Two upright chains drive the wheels of a trolley under an overhead rail. Fingers must be kept out from the front and from behind, below the rail; one cover goes at each end, so 400 a year. It has to come off easily, as the chains' joining links are reached this way.

From the rail's underside and the trolley's middle:
- Chains: outermost 49.7 along the rail. Their lower bend has its centre 48.8 down, and up to 5 more as they wear.
- Side plates: inner faces 54 to each side.
- Rail flange: 64 wide, 6.3 thick. It runs through the cover.
- Upper guard: begins 7.3 up, with its inner face at 52.
- Spacer bars across the trolley: 15.9 thick, centred 63 out and 12 down.
- Yoke: end face at 31.75, from 107.6 to 133 down, with two M5 threads 20 to each side, 120.3 down.

It carries no load beyond a knock.

There is little room: the chain reaches 49.7 mm and the spacer bars begin at 55. A 1.52 mm steel sheet with its inner face at 52 leaves 2.3 mm to the chain and 1.5 mm to the bars.

The sheet hangs straight down from the rail, slopes inward at 45° under the chain's bend, and ends in a flat foot on the yoke. The slope keeps more than 10 mm from the chain even when it has sunk by 5 mm.

It is 102 mm wide, 3 mm short of each side plate, so it drops out once two M5 screws are removed. A notch 72 mm wide clears the rail's flange by 4 mm on each side and below. The upper edge stops 1 mm under the upper guard. Laser-cut, folded and zinc-plated, it needs no welding.

The model, in CadQuery:

```python
"""Chain cover."""

import math
import cadquery as cq

SHEET = 1.52
BEND_RADIUS = {SHEET: 2}
CLEAR = {5: 5.5}
RAIL_WIDTH = 64
RAIL_FLANGE = 6.3
YOKE = (63.5, 25.4)
YOKE_Z = -133
CHAIN_ROOM, CHAIN_COVER_X, CHAIN_COVER_SCREW = 52, 51, 20


def tan(degrees):
    return math.tan(math.radians(degrees))


def along_x(*points):
    """The edges along x through these (y, z) points."""
    a, b = [cq.selectors.NearestToPointSelector((0, y, z)) for y, z in points]
    return a + b


def make_chain_cover():
    """Closes the drive trolley below the rail; with it off, the chains' connecting links are at hand"""
    side, top = YOKE[0] / 2, YOKE_Z + YOKE[1]
    line = [(CHAIN_ROOM, RAIL_FLANGE), (CHAIN_ROOM, top + CHAIN_ROOM - side), (side, top), (side, YOKE_Z + 3)]
    drop = SHEET * tan(45 / 2)
    outer = [(y + SHEET, z - d) for (y, z), d in zip(line, (0, drop, drop, 0))]
    radius = BEND_RADIUS[SHEET]

    cover = (
        cq.Workplane("YZ", origin=(-CHAIN_COVER_X, 0, 0))
        .polyline(line + outer[::-1])
        .close()
        .extrude(2 * CHAIN_COVER_X)
    )
    cover = cover.edges(along_x(line[1], outer[2])).fillet(radius)
    cover = cover.edges(along_x(outer[1], line[2])).fillet(radius + SHEET)

    notch = cq.Workplane("XY", origin=(0, side, -4)).box(
        RAIL_WIDTH + 8, CHAIN_ROOM + 2 - side, RAIL_FLANGE + 4, centered=(True, False, False)
    )
    screws = (
        cq.Workplane("XZ", origin=(0, side + SHEET, YOKE_Z + YOKE[1] / 2))
        .pushPoints([(CHAIN_COVER_SCREW, 0), (-CHAIN_COVER_SCREW, 0)])
        .circle(CLEAR[5] / 2)
        .extrude(7, both=True)
    )
    return cover.cut(notch).cut(screws)


result = make_chain_cover()
```
